A drone's outer-rotor motor needs a fixed base that carries the stator and both shaft bearings. With six motors per aircraft we make 1,200 a year. Heights are in mm above the pod's seat.

- The pod has a bore of 65, 4 deep. Four M3 screws come up through the seat at radius 27.5, at 45° and every 90°.
- Stator: bore 20, underside at 9.5, top at 18.5. Its coils hang 2.5 lower.
- Two ball bearings, 6 x 15 x 5: one from 1.5 to 6.5, one from 16 to 21.
- The propeller pulls the shaft up with 53 N, through the lower bearing's inner ring. Motor torque peaks at 1.45 N m.
- The turning bell's lower edge is at 5; its bore is 59.4.
- Cooling air rises from the pod to the coils and needs 200 mm² of free passage, besides a way for three 2 mm leads at 210°.

Both bearings and the stator must share one axis, so this is a turned piece in 6061-T6: a 64.9 mm flange with a hollow tower. The tower and upper bearing seat are cut first. The part is then held by the tower for the lower seat.

The seats are 14.99 mm, a light press on the outer rings. Between them the bore narrows to 13 mm. The lower bearing bears upward on that land, so the propeller's 53 N goes into solid metal and doesn't rely on the press fit.

The stator is bonded on a 19.95 mm seat and rests on a 23 mm shoulder. About 2.5 mm of wall remains round the upper bearing.

The flange is 4 mm thick, which gives the M3 screws 4 mm of thread and stays 1 mm below the bell. Six 8 mm holes at radius 18 pass the air. One takes the leads; the other five leave 251 mm². A shallow 48 mm recess underneath takes weight out of the web.

CAD program (FreeCAD, mm):

```python
"""Motor base. The pod's seat lies at z = 3 here, so each z is 3 more than the height in the brief."""

import math
import FreeCAD as App
import Part
from FreeCAD import Vector

BREAK = 0.5  # lead-ins and broken edges
POD_TOP = 7
POD_SEAT = 3
POD_SCREW_R = 27.5
BASE_D, WEB_Z, RECESS_D = 64.9, 4.5, 48
TOWER_D, STATOR_SEAT_D, STATOR_Z, TOWER_TOP, TOWER_LAND = 23, 19.95, 12.5, 24, 13
AIR_R = 18
AIR_D = 8
AIR_ANGLES = range(30, 360, 60)
BEARING_D = 15
BEARING_W = 5
BEARING_Z = (WEB_Z, TOWER_TOP - BEARING_W)
BEARING_PRESS = 0.01


def polar(r, angle):
    return r * math.cos(math.radians(angle)), r * math.sin(math.radians(angle))


def half_section(outside, inside):
    """Half the section of a turned piece, from its outer and inner line as (radius, place on the axis)."""
    points = [Vector(r, 0, z) for r, z in [*outside, *inside[::-1]]]
    return Part.Face(Part.makePolygon(points + points[:1]))


def rod(d, start, end, at=(0, 0)):
    """A cylinder between two heights; at gives the other two coordinates."""
    return Part.makeCylinder(d / 2, end - start, Vector(at[0], at[1], start))


POD_SCREWS = [polar(POD_SCREW_R, 45 + 90 * k) for k in range(4)]
BEARING_SEAT = BEARING_D - BEARING_PRESS
BASE_OUTSIDE = [(BASE_D / 2 - BREAK, POD_SEAT), (BASE_D / 2, POD_SEAT + BREAK), (BASE_D / 2, POD_TOP), (TOWER_D / 2, POD_TOP), (TOWER_D / 2, STATOR_Z),
                (STATOR_SEAT_D / 2, STATOR_Z), (STATOR_SEAT_D / 2, TOWER_TOP - BREAK), (STATOR_SEAT_D / 2 - BREAK, TOWER_TOP)]
BASE_INSIDE = [(RECESS_D / 2, POD_SEAT), (RECESS_D / 2, WEB_Z), (BEARING_D / 2 + BREAK, WEB_Z), (BEARING_SEAT / 2, WEB_Z + BREAK), (BEARING_SEAT / 2, WEB_Z + BEARING_W),
               (TOWER_LAND / 2, WEB_Z + BEARING_W), (TOWER_LAND / 2, BEARING_Z[1]), (BEARING_SEAT / 2, BEARING_Z[1]), (BEARING_SEAT / 2, TOWER_TOP - BREAK), (BEARING_D / 2 + BREAK, TOWER_TOP)]

base = half_section(BASE_OUTSIDE, BASE_INSIDE).revolve(Vector(0, 0, 0), Vector(0, 0, 1), 360)
base = base.cut([rod(3, POD_SEAT, POD_TOP, at=at) for at in POD_SCREWS])
base = base.cut([rod(AIR_D, POD_SEAT, POD_TOP, at=polar(AIR_R, angle)) for angle in AIR_ANGLES])

result = base.removeSplitter()
Part.show(result)
```
